We need the collar that covers the joint between a toy puppy's torso and its turning neck, 100,000 a year. It stays still while the neck turns 25° each way by hand, and it backs up the neck's friction ring.

Datum: the neck's axis, with zero at the underside of the neck's shoulder. The shoulder is 23 mm across and 1.5 mm thick; the neck below it is 19 mm. A rubber ring of 19 mm bore and 1.5 mm cord lies under the shoulder. The neck's foot catches under a shelf in the torso, with 0.1 mm of play upward, and so holds the shoulder down.

The torso ends in an open oval rim, 45.5 mm long and 56.5 mm wide, with a 1.9 mm wall. Its front lies 23.4 mm ahead of the axis and 11.2 mm down, its rear 21.3 mm behind and 3.2 mm down. The head sweeps everything more than 4 mm above zero. The collar is in full view and must not turn with the neck.

The collar has to bridge a sloping oval and a round neck, and give the ring a seat. That is a free-form shell, so I mould it in coloured ABS.

The skin runs from 0.7 mm inside the torso's rim up to a 28.4 mm circle, 3.6 mm above zero and clear of the head. Inside, a ledge lies 1.2 mm under the shoulder. That would squeeze the 1.5 mm cord by 0.3 mm, but the ring lifts the neck through its 0.1 mm of play, so about 0.2 mm remains, or 13%. This makes the friction and also presses the collar onto the torso. The ledge is 1.4 mm thick, with a 19.3 mm hole for the neck. The recess above it is 23.5 mm across, so the shoulder turns without rubbing.

Four 3.2 mm lugs reach 2 mm down into the torso's opening. In an oval they cannot turn, so the collar needs no screw or glue. The recess opens upward and the shell downward, so the mould needs no slides.

The model, in CadQuery:

```python
"""Collar. Z runs up the neck's axis from the head's centre, so the brief's zero lies at Z = -54.2; +Y points to the tail."""

import math
import cadquery as cq

THIN_WALL = 1.4
DRAFT, BOSS_DRAFT = 1.5, 0.6
TORSO = ((58, 61.5, 58.5, 80, 27.5, 2.5), (51, 47.5, 47, 91.5, 28, 2.6), (30, 42, 30, 95.5, 28.5, 3.1), (15, 41, 17, 93, 28.5, 3.4), (1, 44, 7, 93.5, 27, 3.4),
         (-18.5, 41, 0, 95, 28.5, 3.5), (-40.5, 40.5, -3.5, 96, 28.5, 3.4), (-50, 52, -5.5, 97, 28.5, 3.3), (-50, 68, -7, 98, 28.5, 2.9), (-49, 80, -8, 98.5, 28.5, 2.4),
         (-48, 90, -10, 106, 27, 2.3))
COLLAR_ROW = 9  # the collar stands on this section
HEAD_CENTRE = (0, -44.5, 149)
NECK_LEAN = 16
NECK_D = 19
COLLAR_TOP, COLLAR_TOP_R, COLLAR_BULGE, COLLAR_LUG = -50.6, 14.2, 1.2, (4, 3.2)  # its lugs, inset and diameter
NECK_SHOULDER_D = 23
COLLAR_LEDGE = -55.4


def post(at, d, z0, z1, draft=0.0):
    """A round boss or hole, d across at z0, that widens by the draft on its way to z1."""
    start, way = cq.Vector(*at, z0), cq.Vector(0, 0, z1 - z0)
    long = abs(z1 - z0)
    if draft:
        return cq.Solid.makeCone(d / 2, d / 2 + long * math.tan(math.radians(draft)), long, start, way)
    return cq.Solid.makeCylinder(d / 2, long, start, way)


def loop(points):
    return cq.Wire.assembleEdges([cq.Edge.makeSpline(points, periodic=True, parameters=list(range(len(points) + 1)))])


def row_at(rows, t, closed):
    """The section at row number t, on a cubic spline that the rows guide. Round a closed end the two outlines run into each other."""
    turned = lambda r: (*r[2:4], *r[:2], *r[4:])
    rows = [turned(rows[1]), turned(rows[0]), *rows, *([turned(rows[-1]), turned(rows[-2])] if closed else [[2 * a - b for a, b in zip(rows[-1], rows[-2])]])]
    k = min(int(t + 1), len(rows) - 4)
    u = t + 1 - k
    weights = (1 - u) ** 3, 3 * u ** 3 - 6 * u * u + 4, -3 * u ** 3 + 3 * u * u + 3 * u + 1, u ** 3
    r = [sum(w * v for w, v in zip(weights, column)) / 6 for column in zip(*rows[k:k + 4])]
    return complex(*r[:2]), complex(*r[2:4]), r[4], r[5]


def arch(a, b, high, n, count=16):
    """Points over a section from a to b, as (place in the side view, height)."""
    middle, half, out = (a + b) / 2, abs(a - b) / 2, []
    for k in range(count + 1):
        c, s = math.cos(math.pi * k / count), abs(math.sin(math.pi * k / count))
        r = (abs(c) ** n + s ** n) ** (-1 / n)
        z = high * r * s
        out.append((middle + (a - middle) * r * c * (1 - z * math.tan(math.radians(DRAFT)) / half), z))
    return out


lean = math.radians(NECK_LEAN)
NECK = cq.Plane(origin=HEAD_CENTRE, xDir=(1, 0, 0), normal=(0, -math.sin(lean), math.cos(lean)))
COLLAR_FRONT, COLLAR_REAR, COLLAR_HALF, COLLAR_FULL = row_at(TORSO, COLLAR_ROW, False)
along = (COLLAR_REAR - COLLAR_FRONT) / abs(COLLAR_REAR - COLLAR_FRONT)


def in_neck(p, z):
    """A place in the side view and its height, as a point in the neck's frame."""
    return NECK.toLocalCoords(cq.Vector(z, p.real, p.imag))


def collar_cone(inset, top, top_r, drop):
    """From the torso's rim, drawn in by inset, up to a circle about the neck."""
    side = arch(COLLAR_FRONT + inset * along, COLLAR_REAR - inset * along, COLLAR_HALF - inset, COLLAR_FULL)
    side += [(p, -z) for p, z in side[-2:0:-1]]
    base = [in_neck(p - 1j * drop * along, z) for p, z in side]
    rim = [cq.Vector(p.x, p.y, 0).normalized() * top_r + cq.Vector(0, 0, top) for p in base]
    waist = [(p + q) * 0.5 + cq.Vector(p.x, p.y, 0).normalized() * (COLLAR_BULGE * (p - q).Length / 18) for p, q in zip(base, rim)]
    return cq.Solid.makeLoft([loop(ring) for ring in (base, waist, rim)])


inset, lug = COLLAR_LUG
rim = arch(COLLAR_FRONT + inset * along, COLLAR_REAR - inset * along, COLLAR_HALF - inset, COLLAR_FULL)
feet = [in_neck(p, s * z) for p, z in (rim[3], rim[13]) for s in (1, -1)]

hollow = cq.Workplane(obj=collar_cone(2.5, COLLAR_TOP - 3.2, COLLAR_TOP_R + 0.2, 0.3)).cut(
    post((0, 0), NECK_SHOULDER_D + 3.2, COLLAR_LEDGE - THIN_WALL, COLLAR_TOP, DRAFT)
)
for p in feet:  # they key it into the torso's opening
    hollow = hollow.cut(post((p.x, p.y), lug, p.z - 2, COLLAR_TOP, BOSS_DRAFT))

collar = cq.Workplane(obj=collar_cone(0.7, COLLAR_TOP, COLLAR_TOP_R, 0)).cut(hollow)
for p in feet:
    collar = collar.union(post((p.x, p.y), lug, p.z - 2, p.z + 1, BOSS_DRAFT))
collar = collar.cut(post((0, 0), NECK_SHOULDER_D + 0.5, COLLAR_LEDGE, COLLAR_TOP + 1, DRAFT))
collar = collar.cut(post((0, 0), NECK_D + 0.3, COLLAR_LEDGE + 1, COLLAR_LEDGE - 3))

result = collar
```
